- Part of a holding brake on a motor shaft: a sprung pin drops into this part when the current fails.
- The shaft is 25.01 across and turns at up to 3,030 rpm, either way.
- The pin is 3 mm thick and moves along a radius. Its tip has a 0.3 chamfer, and stands 23.2 from the shaft's axis when drawn in, and 20.2 when out. It needs up to 3.6 ms to go right home.
- Two disc springs, 34 across, grip the part from both faces with 520 N. It must slip between them at about 2 N m.
- Axial room between the springs: 2 mm, from 0.5 below the pin's axis to 1.5 above it.
- The pin must not be pushed back by the part.
- Wanted each year: 36.

The piece is flat, takes knocks and rubs on springs, so I cut it by laser from 2 mm spring steel and tumble it.

Four spokes reach to a radius of 22.5, which is 0.7 mm short of the drawn-in pin. The hub between them has a radius of 19.9, so the extended pin stays 0.3 clear and overlaps the spokes by 2.3 mm, 2 mm of it at the pin's full thickness. The hub also gives the 34 mm springs a full face to grip.

With tips 5 mm wide, the pin has 70° free in each gap. At 3,030 rpm that passes in 3.8 ms, just longer than the pin's stroke. More spokes would stop the shaft sooner, but the pin would no longer get home at full speed.

The flanks lie parallel to the pin when they meet it, so they don't wedge it out. This narrows a spoke to 4.1 mm at its root. At slip it takes 2 N m / 21.5 mm = 93 N, or about 27 MPa in bending. The bore is 25.2, so the star can turn on the shaft.

The part in OpenSCAD (millimetres):

```openscad
// Large brake star. The pin drops between two spokes. Their flanks lie along it when they meet it, so they can't push it back.
// Two disc springs grip the star, and it slips when the pin stops a rotor at speed.
// Its lower face is z = 0, which lies 0.5 below the pin's axis.

$fn = 192;
eps = 0.01;

PIN_D = 3;
PIN_STROKE = 3;
STAR_T = 2;
STAR_SPOKES = 4;

bearing_bore = 25;
gauge = 23.5;  // solenoid and read heads stand this far from the axis
// two radii, and the width of a spoke's tip
star_tip = gauge - 1;
star_hub = gauge - PIN_STROKE - 0.6;
spoke = 5;
root_fillet = 0.4;

meets = asin(spoke / 2 / star_tip) + asin(PIN_D / 2 / star_tip);  // from a spoke's middle to the pin that it touches
flank = [for (r = [star_tip + 1, star_hub - 1])
    [r * cos(meets) + PIN_D / 2 * sin(meets), r * sin(meets) - PIN_D / 2 * cos(meets)]];

module spokes() {
    intersection() {
        for (k = [0 : STAR_SPOKES - 1])
            rotate((k + 0.5) * 360 / STAR_SPOKES)
                polygon([
                    flank[0],
                    flank[1],
                    [flank[1].x, -flank[1].y],
                    [flank[0].x, -flank[0].y]
                ]);
        circle(star_tip);
    }
}

module outline() {
    offset(r = -root_fillet) offset(delta = root_fillet) {
        spokes();
        circle(star_hub);
    }
}

difference() {
    linear_extrude(STAR_T) outline();
    translate([0, 0, -eps]) cylinder(r = bearing_bore / 2 + 0.1, h = STAR_T + 2 * eps);
}
```
